Background: a pusher propeller is held on its engine shaft by a plain M8 nut. Vibration may loosen that nut, and the bare shaft end is sharp and untidy in the air. One part must cure both.

Measured outward from the propeller's outer face:
- Propeller hub 36 mm in diameter.
- Washer 24 mm in diameter, 2 mm thick.
- Nut 13 mm across flats, its top at 8.8 mm.
- Shaft thread M8 x 1.25, ending at 20 mm.

Requirements:
- Lock the nut, and cover nut and shaft.
- Run true at 9,500 rpm, outdoors.
- Come off in the field with a simple hand tool.
- Add little mass at the tail.
- 50 a year.

A second nut tightened against the first locks both, so the cover is itself threaded M8. It must press on the nut and on nothing else. The recess is 7.5 mm deep, and with the nut's top at 8.8 mm the skirt stops 1.3 mm short of the propeller. Its 25 mm bore clears the 24 mm washer.

That gap allows for thin parts. A standard M8 nut may be only 6.44 mm high and its washer 1.8 mm thick, which puts the nut's top at 8.24 mm. With a recess 8.5 mm deep the skirt would then land on the propeller 0.26 mm before the floor reached the nut, and nothing would be locked. The 7.5 mm recess leaves at least 0.7 mm.

The shaft reaches 11.2 mm past the recess floor, well over one diameter of thread. The thread runs to 22 mm from the back face and the drill to 25, so the shaft cannot bottom.

Outside, an 8 mm band matches the 36 mm hub, and an arc of 32 mm radius closes it to an 8 mm flat at 32 mm length. Two 3 mm holes across the band take a pin spanner, so the dome needs no flats.

Everything is round about one axis, which makes it a turning job and keeps it balanced. 6061-T6 is light, cuts cleanly and stands the weather once polished.

The model, in FreeCAD:

```python
"""Spinner nut. Covers the pusher's nut and is tightened against it as a lock nut.
Z runs outward from its own back face, which lies 1.3 mm outside the propeller's outer face."""

import math

import FreeCAD as App
import Part
from FreeCAD import Vector

SPINNER_D, SPINNER_BAND, SPINNER_L, SPINNER_TIP_D, SPINNER_R, SPINNER_BORE, SPINNER_THREAD = 36, 8, 32, 8, 32, 25, 22
SPINNER_RECESS = (25, 7.5)  # diameter, depth: the skirt clears the propeller even with the thinnest nut and washer
SIDES = (1, -1)  # opposite sides of the axis


def turned(edges):
    """A closed profile in the XZ plane revolved about Z."""
    return Part.Face(Part.Wire(edges)).revolve(Vector(0, 0, 0), Vector(0, 0, 1), 360)


r, (recess, floor) = SPINNER_D / 2, SPINNER_RECESS

band = Vector(r, 0, SPINNER_BAND)
tip = Vector(SPINNER_TIP_D / 2, 0, SPINNER_L)
chord = tip - band
sagitta = SPINNER_R - math.sqrt(SPINNER_R**2 - (chord.Length / 2) ** 2)
outward = Vector(chord.z, 0, -chord.x).normalize()
middle = (band + tip) * 0.5 + outward * sagitta

outline = Part.makePolygon([tip, Vector(0, 0, SPINNER_L), Vector(0, 0, 0), Vector(r, 0, 0), band])
nut = turned(outline.Edges + [Part.Arc(band, middle, tip).toShape()])

bore = [
    (0, 0), (recess / 2, 0), (recess / 2, floor),
    (4.5, floor), (4.5, floor + 0.16), (4, floor + 0.34),  # the thread's lead-in
    (4, SPINNER_THREAD),  # M8 x 1.25, the crankshaft's thread
    (3.4, SPINNER_THREAD), (3.4, SPINNER_BORE), (0, SPINNER_BORE), (0, 0),
]
nut = nut.cut(turned(Part.makePolygon([Vector(x, 0, z) for x, z in bore]).Edges))

for side in SIDES:  # for a pin spanner
    nut = nut.cut(Part.makeCylinder(1.5, r, Vector(side * r, 0, SPINNER_BAND / 2), Vector(-side, 0, 0)))

result = nut
Part.show(result)
```
